A cable spool sits beyond a turning link, and its drum must not turn with it. This part ties the drum to the joint's fixed side, past the link. The drum also holds the fixed half of the angle sensor, so any give here reads as a false angle.
- Lower end, z = 0: a tab 2.8 mm thick and 30 mm wide, reaching 67 mm from the joint's axis.
- Upper end, z = 86: the drum's back plate, 2 mm thick.
- Both have two 3.4 mm holes, 63 mm from the axis and 18 mm apart.
- The link's barrel turns inside a radius of 38 mm. Its tube socket, 55 mm across, points outward and comes within 45° of this part's middle. A cable is laid along the outside.
- The drum's middle is steadied by a bearing that rides on the link's side, with about 0.1 mm of play.
- Allow 1 N m for the drag of cold cable and bearing; twist under 1 minute of arc.
- Two a year.

Stiffness round the joint's axis decides the section, so the bar is wide in that direction: 30 mm, the tab's width, by 16 mm. One newton metre at 63 mm radius is 16 N. Over 86 mm that bends the bar by 16 x 86³ / (3 x 69,000 x 21,800) = 0.002 mm, or 0.1 minute of arc.

That holds only while the drum turns about a firm centre, and its bearing has play. Until the play is taken up, the drag twists the bar about its own length. A plain bar 6 mm thick would twist by as much as 1,000 x 86 / (26,000 x 1,890) = 0.0018 radian, or 6 minutes of arc. The play alone, 0.05 mm each way at 63 mm, would let nearly 3 through, so that bar would miss the 1 minute. This one therefore reaches inward to radius 50, which makes it 16 mm thick, and both its inner edges are cut off by 10 mm at 45° to clear the socket. It has about 17,000 mm⁴ against twist, which gives 1,000 x 86 / (26,000 x 17,000) = 0.00019 radian, or 0.7 minute, without any help from the bearing.

The outer face, at radius 66, leaves 1.5 mm of metal outside an M3 thread. Both ends have two such threads, 7 mm deep, which take M3 x 8 screws through tab and plate.

It is milled from aluminium 6061 bar, with both ends square. The bar stands between radius 50 and 66, 12 mm clear of the barrel and 4 mm clear of the socket, and its plain outer face gives the cable a flat bed.

The model, in build123d:

```python
"""Long strut. Ties a spool to its joint's housing; the bundle lies on its outer face."""

import math
from dataclasses import dataclass
from build123d import *

@dataclass(frozen=True)
class Size:
    """One of the two actuator sizes. z runs from the housing's motor face toward the output."""
    name: str
    barrel: float
    length: float
    can: float
    ratio: int
    rated: int  # N m: the strain wave set's largest average torque
    peak: int  # and its repeated peak
    spline_d: float  # strain wave cup set: circular spline
    spline_w: float
    spline_pcd: float
    cup_d: float
    cup_depth: float
    boss_d: float
    boss_bore: float
    boss_pcd: float
    hub_d: float
    screw: int  # metric size at the circular spline
    spline_screw_l: int
    cup_screw: int  # eight of them clamp the cup, and four dowels take the torque that their friction leaves
    cup_screw_l: int
    web: float  # of the housing, under the circular spline
    bearing_d: float  # thin section angular pair
    bearing_od: float
    bearing_w: float
    ball: float
    land_d: float  # of the output shaft, under the seal

    spline_z = property(lambda s: SPIGOT + s.spline_w)
    cup_z = property(lambda s: s.spline_z + s.cup_depth)
    bearing_z = property(lambda s: s.cup_z + PRELOAD_T)
    bearing_end = property(lambda s: s.length - RETAINER_NOSE)
    shaft_bore = property(lambda s: s.boss_bore - 2)
    shaft_web = property(lambda s: s.cup_screw_l - CLAMP_T - BOSS_T - PRELOAD_T + 0.7)
    inner_spacer = property(lambda s: (s.land_d, s.bearing_d + 0.1))  # outside and bore
    outer_spacer = property(lambda s: (s.bearing_od - 0.1, s.bearing_od - 4.5))
    spacer_l = property(lambda s: s.bearing_end - s.bearing_z - 2 * s.bearing_w)
    face_z = property(lambda s: s.length + OUTPUT_GAP)
    retainer_pcd = property(lambda s: (s.barrel + s.bearing_od) / 2)
    can_pcd = property(lambda s: s.barrel - 7)
    retainer_dowels = property(lambda s: halfway(s.retainer_pcd, RETAINER_DOWELS))
    cup_dowels = property(lambda s: circle(s.boss_d - 5.5, CUP_DOWELS, 180 / CUP_SCREWS))


SMALL = Size("Small", barrel=76, length=66, can=58, ratio=100, rated=49, peak=82, spline_d=70, spline_w=7.5, spline_pcd=62, cup_d=50.8, cup_depth=21.3, boss_d=32, boss_bore=16, boss_pcd=24,
             hub_d=21, screw=3, spline_screw_l=18, cup_screw=5, cup_screw_l=16, web=9, bearing_d=50, bearing_od=66, bearing_w=8, ball=4, land_d=54)
PITCH = {2: 0.4, 2.5: 0.45, 3: 0.5, 4: 0.7, 5: 0.8, 6: 1, 8: 1.25}
SPIGOT = 3  # of the gearhead shell, in the circular spline's seat
CUP_SCREWS = 8
CUP_DOWELS = 4
RETAINER_DOWELS = 4
BOSS_T = 4
CLAMP_T = 2.5
PRELOAD_T = 3.2
RETAINER_NOSE, RETAINER_T, OUTPUT_GAP = 7, 3, 7
SPOOL_GAP = 16
STRUT_W, STRUT_T, STRUT_R, STRUT_PITCH = 30, 6, 63, 18
STRUT_RIDGE = 10  # the bar is so much thicker inward, against twist; its inner edges are cut off by as much, to clear the tube's socket
TOOL_PLATE_T = 9
UP, DOWN = (Align.CENTER, Align.CENTER, Align.MIN), (Align.CENTER, Align.CENTER, Align.MAX)


def polar(r, angle):
    return r * math.cos(math.radians(angle)), r * math.sin(math.radians(angle))


def circle(pcd, count, start=0):
    return [polar(pcd / 2, start + 360 * k / count) for k in range(count)]


def halfway(pcd, count):
    return circle(pcd, count, 180 / count)


def face_at(z, way=1):
    """A face at z that looks along way; x and y stay the piece's for a pattern that is symmetric about x."""
    return Plane((0, 0, z), x_dir=(1, 0, 0), z_dir=(0, 0, way))


def bore(face, points, d, depth):
    with Locations(*[face.location * Pos(x, y) for x, y in points]):
        Cylinder(d / 2, depth, align=DOWN, mode=Mode.SUBTRACT)


def tap(face, points, d, depth, through=False):
    """Tapped holes: the thread at its major diameter, and the drill's run-on under a blind one."""
    bore(face, points, d, depth)
    if not through:
        bore(face, points, d - PITCH[d], depth + 2 * PITCH[d])


STRUT_SCREWS = [(STRUT_R, side * STRUT_PITCH / 2) for side in (-1, 1)]
LONG_STRUT, SHORT_STRUT = (OUTPUT_GAP - RETAINER_T + fitting + SPOOL_GAP for fitting in (SMALL.length, TOOL_PLATE_T))
length = LONG_STRUT

with BuildPart() as strut:
    with Locations((STRUT_R - STRUT_RIDGE / 2, 0, 0)):
        Box(STRUT_T + STRUT_RIDGE, STRUT_W, length, align=UP)
    chamfer(strut.edges().filter_by(Axis.Z).group_by(Axis.X)[0], STRUT_RIDGE)
    tap(face_at(0, -1), STRUT_SCREWS, 3, 7)
    tap(face_at(length), STRUT_SCREWS, 3, 7)

result = strut.part
```
